On a gas stove, each valve is clamped to its supply pipe with a rubber seal between them. This piece goes behind the pipe and pulls the two together.

- The pipe is 11.5 mm in diameter and lies between two posts of the valve.
- The posts' flat ends are level with the pipe's far side. Each has an M3 thread, the two 20 mm apart across the pipe. The screw heads are 5.6 mm wide.
- The posts are about 10 mm wide along the pipe.
- The squeezed seal pushes back with about 80 N, on the pipe's centre line.
- The seal's squeeze must not depend on how hard the screws are tightened.
- Damp kitchen air.
- 200,000 a year.

Since the posts end level with the pipe, a plain flat plate does the job. It lands on the posts and the pipe together, so tightening further cannot squeeze the seal more. A curved strap would need forming and would bring its own error into the squeeze.

The plate is 30 x 11 mm and 1.5 mm thick. As a beam over 20 mm with 80 N in the middle it sees 400 N mm. Its section modulus is 11 x 1.5² / 6 = 4.1 mm³, so the stress is about 97 MPa, which ordinary galvanised steel sheet carries. At 1 mm it would be 218 MPa, too close to yield.

Galvanised sheet needs no plating afterwards. A compound die cuts the outline and both 3.4 mm holes in one stroke, which keeps their pitch true. The corners are rounded to 3 mm and the blanks tumbled, so they are safe to handle.

CAD program (CadQuery, mm):

```python
"""Saddle."""

import cadquery as cq

M3_CLEAR = 3.4
SADDLE_PITCH = 20
SADDLE_T = 1.5

result = (
    cq.Workplane("XY")
    .box(2 * 5.5, SADDLE_PITCH + 2 * 5, SADDLE_T, centered=(True, True, False))
    .edges("|Z")
    .fillet(3)
    .faces(">Z")
    .workplane(origin=(0, 0, 0))
    .pushPoints([(0, s * SADDLE_PITCH / 2) for s in (-1, 1)])
    .hole(M3_CLEAR)
)
```
